An elbow joint has two magnetic code rings, one inside the other, read by a single flat head. This part carries the outer one, on the motor shaft, and sets the height of the inner one's bearing. Datum: the brake's back face, z = 0, positive away from the brake.

- 500 a year
- Shaft: Ø20, ends at z = 4, up to 3,000 rpm
- Brake: bore Ø26 below z = 0; its disc's hub ends at z = −5
- Motor code ring: 34 × 42 × 1.5, bonded, underside at z = 10
- Bearing of the inner ring's carrier: 20 × 27 × 4, underside at z = 4.5; it must be able to lift a little when the joint warms
- That carrier has a Ø30 disc from z = 9 to 10, turning slowly
- Removable for service; no load but the ring's own inertia

Both code rings must lie level, so their heights should come from one piece. A single turned part in 6061 has the bearing's shoulder at z = 4.5 and the ring's seat at z = 10, so only the bearing and the inner ring's carrier add to the error.

A sleeve, Ø23.5 outside, reaches 4.5 mm into the brake. It lengthens the grip on the shaft and leaves 1.25 mm to the brake's bore. At 5 mm it would end right on the hub of the brake's disc, with no gap. The disc must slide a little when the brake opens, and a carrier pushed against it can keep it rubbing. So the sleeve stops 0.5 mm short of the hub, and the carrier is set with its inner face at z = 4 flush with the shaft's end. Above the brake the hub grows to Ø31, where two radial M2 set screws at z = 2.3 hold it and let it come off again.

The bearing's seat is Ø27.01, a sliding fit, so the bearing can rise as the joint warms. Its wall is 2 mm. Above it the bore opens to Ø31, which clears the slow disc by 0.5 mm. The code ring sits on a 3 mm thick disc of Ø42 and is centred by a Ø33.97 pilot, 1 mm high.

The model, in build123d:

```python
"""Medium motor code carrier."""

import functools
import math
from collections import namedtuple
from build123d import *

Bolts = namedtuple("Bolts", "m length count circle first apart", defaults=(0, 0, 0))  # thread, screw length, number, pitch circle, angles
Ring = namedtuple("Ring", "bore d width")
Round = namedtuple("Round", "r")  # a rounded corner of a turned section
Disc = namedtuple("Disc", "d hole flat clip notch")  # a drive board; the flat faces the port and carries a cable clip, the notches pass the leads
B6802, B6803, B6804, B6805, B6806 = Ring(15, 24, 5), Ring(17, 26, 5), Ring(20, 32, 7), Ring(25, 37, 7), Ring(30, 42, 7)
B6702, B6704, B6705 = Ring(15, 21, 4), Ring(20, 27, 4), Ring(25, 32, 4)
EDGE = 0.3
SNUG, SNUG_BOND = 0.01, 0.03  # play on the diameter, sliding and bonded, of what centres the gear and the encoder (H7/h6, gauged)
PLATE_NIP = 0.15
STOCK = 1.5
SEAM_SLOPE = 26  # of the plane on which cap and housing meet
BAND_SEAT, SEAM_GAP, SHOULDER_W = 2, 0.5, 7
CAP_LAP = 2.5
GASKET_W = 3.2
SLIDE_SEAT = 2
SLIDE_FOAM_T, SLIDE_FOAM_GRIP = 1.5, 0.4  # squeezed by a third behind the slide ring, and tight in the housing's mouth
CUP_PILOT = 1
FLANGE_T = 3
FLANGE_PILOT = 1.5
CARRIER_BACK = 5
BEARING_LIP = 1.5
SPRING_ROOM = 1.5
CODE_HUB, CODE_DISC, SHAFT_END, CODE_BEARING_Z = 5, 0.5, 4, 4.5  # from the brake's back
DISC_PLAY = 0.5  # the sleeve ends so far short of the brake disc's hub, which ends at CODE_HUB and slides as the brake opens
CODE_SEAT = 10
CODE_T = 1.5
MOTOR_SET = Bolts(2, 5, 2, 0, 135, 90)
MOTOR_SET_Z = 2.3
READER_GAP = 0.5
SENSOR_T = 1
READER_Z = CODE_SEAT + CODE_T + READER_GAP + SENSOR_T
READER_FOOT_H = 4.5
READER_SHIM = Ring(4, 8, 0.5)  # DIN 988; stacked to 0.15 ... 0.85 in steps of 0.05 from the code rings' measured height, it sets the air gap
PILLAR_D = 6
PILLAR_ROOM = 1.5
BOARD_Z, BOARD_T = 18, 1.6
AIR_GAP = 0.5
COIL_GAP = 1
JOINT_TABLE = {
    "name": ("Large", "Medium", "Small"),
    "gear": (32, 25, 17),
    "ratio": (120, 100, 100),
    "d": (152, 120, 86),
    "front": (84, 67, 64),
    "port": (86, 67, 53),
    "band": (11, 12, 10),
    "seam": (46, 49, 35),
    "top": (95, 88, 75),
    "bevel": (28, 23, 0),  # depth of the crescent on the cap's far side
    "blend": ((6, 15), (5, 13), (6, 12)),  # width of the blend round the port: in the crotch, on the flank
    "posts": (Bolts(3, 8, 3, 94, 60), Bolts(3, 8, 3, 94, 60), Bolts(3, 8, 3, 54, 60)),
    "wall": (5, 4.5, 4),
    "rim": (138, 108, 75),  # pilot of a seam
    "band_grip": (0.8, 0.7, 0.6),  # a side: the free band's bore lies so far under its neck
    "band_wall": (2.8, 2.7, 2.6),
    "seam_bolts": (Bolts(4, 12, 24, 0, 7.5), Bolts(4, 12, 20, 0, 9), Bolts(3, 8, 12, 0, 7.5)),
    "seam_z": (5.1, 5.5, 4.4),
    "window": ((16, 34), (16, 26), (14, 16)),  # wire way in the port's floor: width, run toward the cap
    "mouth": (144, 115, 80),
    "plate_t": (7, 5.5, 5),
    "plate_bolts": (Bolts(4, 12, 12, 130, 15), Bolts(3, 10, 16, 107), Bolts(2.5, 8, 8, 72, 22.5)),
    "roller": (Ring(80, 120, 16), Ring(70, 100, 13), Ring(50, 66, 8)),
    "inner_lip": (88, 78, 53.5),  # shoulders that clear the bearing's seals
    "outer_lip": (111, 92, 61),
    "hub_lip": (3, 3, 2),
    "hub_pilot": (3, 5, 3),
    "cup_sink": (0, 10, 0),  # the cup stands so deep in the hub
    "hub_bolts": (Bolts(6, 20, 12, 66, 15), Bolts(5, 16, 12, 56, 15), Bolts(4, 12, 6, 40, 30)),
    "cup": (Ring(26, 82, 28), Ring(20, 63, 24), Ring(12, 43, 20)),  # bore, outside, length to the rigid ring
    "cup_boss": (52, 40, 27),
    "cup_bolts": (Bolts(8, 20, 8, 40), Bolts(6, 16, 8, 30), Bolts(4, 12, 8, 20)),
    "block_t": (5, 4, 3),
    "ring_d": (110, 85, 60),
    "ring_t": (14, 10, 6.5),
    "ring_bolts": (Bolts(5, 22, 16, 100), Bolts(4, 16, 16, 75), Bolts(3, 12, 16, 54)),
    "cam_t": (8, 7, 5),
    "cam_bolts": (Bolts(4, 12, 4, 41, 45), Bolts(3, 10, 4, 34, 45), Bolts(2.5, 8, 4, 26, 45)),
    "web": (Ring(88, 0, 9), Ring(67, 0, 7), Ring(47, 0, 6.5)),
    "collar": (Ring(30, 50, 4), Ring(25, 41, 3), Ring(20, 32, 3)),  # of the motor shaft: cam pilot, outside, width
    "seal": (Ring(32, 42, 4), Ring(28, 35, 4), Ring(19, 27, 4)),
    "inner_seal": (Ring(20, 26, 4), Ring(16, 22, 3), Ring(11, 17, 4)),  # in the motor shaft, on the cable tube
    "front_bearing": (B6806, B6805, B6803),
    "rear_bearing": (B6805, B6804, B6802),
    "code_bearing": (B6705, B6704, B6702),
    "spring_t": (0.55, 0.45, 0.3),  # preloads of 80, 75 and 60 N
    "circlip": (Ring(29.2, 33.8, 1.5), Ring(24.2, 27.7, 1.2), Ring(16.4, 19.9, 1.2)),  # type SW, without lugs
    "bore_circlip": (Ring(38.6, 43.2, 1.5), Ring(33.4, 38, 1.5), Ring(23.3, 26.8, 1.2)),  # type SB; takes the cam's thrust while a load is lowered
    "rotor_seat": (28, 23, 16.5),
    "stator": (Ring(80, 115, 23), Ring(60, 85, 20), Ring(36, 60, 14)),  # the arm joints' rated torque asks under 16 kPa of the air gap, as they run shut and uncooled
    "slots": (24, 24, 18),
    "poles": (20, 20, 16),
    "end_turn": (5, 4.5, 4.5),
    "coil_sink": (FLANGE_PILOT, FLANGE_PILOT, 0),  # depth of the front flange's groove for the end turns
    "back_gap": (COIL_GAP, COIL_GAP, 1.5),  # from the end turns to the carrier's back
    "rotor_lap": (3, 4, 0),  # the rotor's rim stands so far before its hub, round the front bearing
    "motor_d": (139, 107, 76),
    "motor_bolts": (Bolts(4, 16, 6, 130, 30), Bolts(3, 12, 6, 100, 30), Bolts(2.5, 12, 6, 70.5, 30)),
    "lead_slot": ((50, 8, 16), (37, 6, 14), (26.2, 4, 9)),  # for the motor leads: radius, width, length
    "brake": (Ring(32, 84, 18), Ring(26, 66, 16), Ring(20, 47, 14)),
    "brake_bolts": (Bolts(4, 16, 3, 74), Bolts(3, 16, 3, 58), Bolts(2.5, 16, 3, 41.6)),
    "tube": (20, 16, 11),
    "tube_bore": (17, 14, 9),
    "board": (Disc(104, 13, 44, 5.2, 6), Disc(104, 13, 44, 5.2, 6), Disc(74, 12, 29, 5.2, 4)),
    "cap_spacer": (8, 8, 12),
    # Ratings
    "roller_name": ("RB8016", "RB7013", "RA5008"),
    "motor_nm": (3.4, 1.6, 0.5),
    "motor_watts": (960, 450, 150),
    "motor_amps": (18, 9, 3.5),
    "brake_nm": (3.8, 2, 0.5),
    "brake_watts": (12, 10, 6),
    "rated": (330, 130, 39),  # the motor's torque through a gear of 78 to 82% efficiency
    "peak": (459, 204, 70),  # the gear's limit for starting and stopping
    "speed": (150, 180, 180),
    "roller_grams": (700, 350, 80),
    "gear_grams": ((480, 130, 280), (220, 65, 135), (75, 25, 50)),  # rigid ring, flexspline, wave generator
    "motor_grams": ((1080, 410), (480, 240), (200, 70)),
    "brake_grams": ((560, 60), (310, 35), (125, 15)),
}


class Size(namedtuple("Column", JOINT_TABLE)):
    """One column of the table, and the stations that follow from it, from the output to the cap."""

    def __init__(self, *column):
        self.reach = self.front + self.band
        self.port_d = self.d - 2
        self.neck_d = self.d - 2 * BAND_SEAT
        self.neck_l = self.band - SEAM_GAP
        self.throat = self.rim - 2 * SHOULDER_W
        self.dowel_r = (self.rim - SHOULDER_W) / 2
        self.seam_thread = self.seam_bolts.length - (self.neck_d - self.rim) / 2 + 1.5
        self.hub_t = self.hub_pilot + self.roller.width + self.hub_lip
        self.hub_deck = self.hub_t - self.cup_sink
        self.plate_sink = self.plate_bolts.m + 0.3
        self.slide_foam = Ring(self.mouth + SLIDE_FOAM_GRIP - 2 * GASKET_W, self.mouth + SLIDE_FOAM_GRIP, SLIDE_FOAM_T)
        self.flats = self.rear_bearing.bore - 1
        self.output_code = Ring(self.tube + 6, self.tube + 14, CODE_T)
        self.motor_code = Ring(self.tube + 18, self.tube + 26, CODE_T)
        self.code_hub = self.code_bearing.d + 4
        self.pillar_r = (self.brake.d + PILLAR_D) / 2 + PILLAR_ROOM
        self.pillar_h = self.brake.width + READER_Z - READER_FOOT_H - READER_SHIM.width
        self.z_plate = SLIDE_SEAT - self.front
        self.z_roller = self.z_plate + self.plate_t
        self.z_shoulder = self.z_roller + PLATE_NIP
        self.z_gear_room = self.z_roller + self.roller.width + 4
        self.z_hub = self.z_roller - self.hub_pilot
        self.z_cup = self.z_hub + self.hub_deck - CUP_PILOT
        self.z_ring = self.z_cup + self.cup.width
        self.z_web = self.z_ring + self.ring_t
        self.z_motor = self.z_web + self.web.width
        self.z_window = max(0, self.z_motor + STOCK + self.window[0] / 2 + 0.5)  # keeps the wire way behind the web
        self.z_seal = self.z_web + self.collar.width + 1
        self.z_front_bearing = self.z_seal + self.seal.width + 1
        self.z_circlip = self.z_front_bearing + self.front_bearing.width
        self.z_carrier = self.z_motor + FLANGE_T
        self.z_stack = self.z_carrier + FLANGE_PILOT - self.coil_sink + COIL_GAP + self.end_turn
        self.z_rotor_hub = self.z_stack + self.rotor_lap
        self.z_nose = self.z_rotor_hub - AIR_GAP
        self.z_brake = self.z_stack + self.stator.width + self.end_turn + self.back_gap + CARRIER_BACK
        self.z_spring = self.z_brake - BEARING_LIP - SPRING_ROOM
        self.z_rear_bearing = self.z_spring - self.rear_bearing.width
        self.z_code = self.z_brake + self.brake.width
        self.z_board = self.z_code + BOARD_Z
        self.z_boss = self.z_board + BOARD_T + self.cap_spacer
        self.seam_plane = Plane(Pos(0, 0, self.seam) * Rot(0, -SEAM_SLOPE, 0))
        self.rim_plane = Plane(Pos(0, 0, CAP_LAP) * self.seam_plane.location)
        self.port_plane = Plane(Pos(self.port, 0, 0) * Rot(0, 90, 0))


LARGE, MEDIUM, SMALL = SIZES = [Size(*column) for column in zip(*JOINT_TABLE.values())]
DOWN = (Align.CENTER, Align.CENTER, Align.MAX)


def around(bolts, d, z):
    """Places round the diameter d, z outward."""
    return [Rot(0, 0, bolts.first + k * (bolts.apart or 360 / bolts.count)) * Pos(d / 2, 0, z) * Rot(0, 90, 0) for k in range(bolts.count)]


def corners(section):
    """(radius, z) of a half section given as (diameter, z), (diameter, z, chamfer) or (diameter, z, Round); the last stay sharp here."""
    points, out = [(row[0] / 2, row[1]) for row in section], []
    for k, (row, here) in enumerate(zip(section, points)):
        if len(row) == 2 or isinstance(row[2], Round):
            out.append(here)
            continue
        for other in (points[k - 1], points[(k + 1) % len(points)]):
            share = row[2] / math.dist(here, other)
            out.append(tuple(a + (b - a) * share for a, b in zip(here, other)))
    return out


def half_section(section, plane=Plane.XY):
    """The sketch that is revolved about the plane's z."""
    with BuildSketch(Plane(plane.origin, plane.x_dir, -plane.y_dir)) as sketch:
        with BuildLine():
            Polyline(corners(section), close=True)
        make_face()
        for d, z, corner in (row for row in section if isinstance(row[-1], Round)):
            fillet(sketch.vertices().sort_by_distance((d / 2, z))[0], corner.r)
    return sketch.sketch


def bored(places, d, depth):
    with Locations(*places):
        Cylinder(d / 2, depth, align=DOWN, mode=Mode.SUBTRACT)


def motor_code_carrier_section(s):
    """Held on the motor shaft by set screws. The code bearing slides in onto a shoulder, which levels the two code rings, and lifts off it as the joint warms."""
    bore, code, seat = s.rear_bearing.bore, s.motor_code, s.code_bearing.d + SNUG
    under, floor, pilot = CODE_SEAT - 3, CODE_BEARING_Z + s.code_bearing.width, s.motor_code.bore - SNUG_BOND
    return [(bore, DISC_PLAY - CODE_HUB, EDGE), (bore + 3.5, DISC_PLAY - CODE_HUB, EDGE), (bore + 3.5, CODE_DISC), (s.code_hub, CODE_DISC, EDGE), (s.code_hub, under), (code.d, under, EDGE),
            (code.d, CODE_SEAT), (pilot, CODE_SEAT), (pilot, CODE_SEAT + 1, EDGE), (code.bore - 3, CODE_SEAT + 1), (code.bore - 3, floor), (seat, floor, EDGE),
            (seat, CODE_BEARING_Z), (s.code_bearing.d - 2, CODE_BEARING_Z), (s.code_bearing.d - 2, SHAFT_END), (bore, SHAFT_END, EDGE)]


def make_motor_code_carrier(s):
    with BuildPart() as part:
        revolve(half_section(motor_code_carrier_section(s)))
        bored(around(MOTOR_SET, s.code_hub + 1, MOTOR_SET_Z), MOTOR_SET.m, MOTOR_SET.length + 2)
    return part.part


make_medium_motor_code_carrier = functools.partial(make_motor_code_carrier, MEDIUM)

result = make_medium_motor_code_carrier()
```
